- Job: the cup of a tall laboratory crucible. It holds 30 ml of sample, up to 300 g, with at least 5 mm left below the brim.
- Lid: a loose 10 g cap resting on the rim by its weight. Its underside is flat over 37 mm, then curves with a 2 mm radius into a skirt of 41 mm bore, 6 mm deep. The bore may be 2 percent out, as may the cup; any lid must fit.
- Supports: a flat furnace floor or bench, or clay triangles of 50 and 63 mm a side (inscribed circles 28.9 and 36.4 mm).
- Stability: empty with its lid on, it stands a 15° tilt on a flat bench.
- Room: rim at most 58 mm above the floor.
- Mass: 28 g at most.
- Heat and chemistry: 1000 °C, then room air; hot hydrochloric, nitric and sulphuric acid; no change in its own mass.
- Quantity: 3,000 a year, with no money for moulds.

Going from 1000 °C into room air without cracking or changing mass points to fused quartz, which barely expands. It is too stiff for ordinary moulds, so the cup is flame-worked on a glass lathe from 39 × 2 mm tube and annealed.

The foot, 26 mm to its corner, enters the 28.9 mm circle; the 39 mm top cannot pass the 36.4 mm one. Between them the wall leans 17° and blends through a 90 mm radius into an upright top left at tube size. At 49 mm high the cup holds over 38 ml, so 30 ml leaves over 8 mm. The rounded heel leaves a 22 mm flat, and the lidded cup tips at about 19°.

A 39 mm rim leaves 2 mm of play in the lid, more than the 1.6 mm that two 2 percent errors use. Edge radii of 1.5 mm outside and 0.5 mm inside put the crown at 36 mm, within the lid's 37 mm flat. The 2 mm inside corner holds no ash.

The part in OpenSCAD (millimetres):

```openscad
// Crucible. The cup; origin in the middle of its base.

$fn = 96;

WALL = 2;  // cup, floor and lid
INSIDE_R = WALL;  // inside corners of cup and lid
RIM_D = 39;
BASE_D = 26;  // to the corner, before the heel is rounded
CUP_H = 49;
LEAN = 17;  // of the lower wall, which sits in a clay triangle of 50 or 63 mm
BELLY_R = 90;
HEEL_R = 2.5;
RIM_R = 1.5;  // outer edge, paddled round so that the crown lies well within the lid's flat
MOUTH_R = WALL - RIM_R;  // inner edge, fire-polished
BELLY_Z = (RIM_D - BASE_D) / 2 / tan(LEAN);
CROWN_D = RIM_D - 2 * RIM_R;  // the lid's seat
BORE_D = RIM_D - 2 * WALL;
BORE_Z = BELLY_Z + WALL * tan(LEAN / 2);
FLOOR_D = BASE_D - 2 * WALL * tan(45 - LEAN / 2);

STEPS = 24;  // facets in each arc of the half section

function unit(v) = v / norm(v);

// The arc of radius r that rounds corner b, on the way from a to c.
function fillet(a, b, c, r) =
    let (
        u = unit(a - b),
        v = unit(c - b),
        half = acos(u * v) / 2,
        centre = b + unit(u + v) * r / sin(half),
        start = b + u * r / tan(half) - centre,
        from = atan2(start[1], start[0]),
        turn = sign(cross(b - a, c - b)) * (180 - 2 * half)
    )
    [for (i = [0:STEPS]) centre + r * [cos(from + turn * i / STEPS), sin(from + turn * i / STEPS)]];

module wall() {
    middle = [0, 0];
    heel = [BASE_D / 2, 0];
    belly = [RIM_D / 2, BELLY_Z];
    rim = [RIM_D / 2, CUP_H - RIM_R];
    mouth = [BORE_D / 2, CUP_H - MOUTH_R];
    bore = [BORE_D / 2, BORE_Z];
    floor_corner = [FLOOR_D / 2, WALL];
    floor_middle = [0, WALL];

    polygon(concat(
        [middle],
        fillet(middle, heel, belly, HEEL_R),
        fillet(heel, belly, rim, BELLY_R),
        [for (i = [0:STEPS])
            [CROWN_D / 2, CUP_H - RIM_R] + RIM_R * [cos(90 * i / STEPS), sin(90 * i / STEPS)]],
        [for (i = [1:STEPS])
            [CROWN_D / 2, CUP_H - MOUTH_R] + MOUTH_R * [-sin(90 * i / STEPS), cos(90 * i / STEPS)]],
        fillet(mouth, bore, floor_corner, BELLY_R - WALL),
        fillet(bore, floor_corner, floor_middle, INSIDE_R),
        [floor_middle]
    ));
}

module crucible() {
    rotate_extrude() wall();
}

crucible();
```
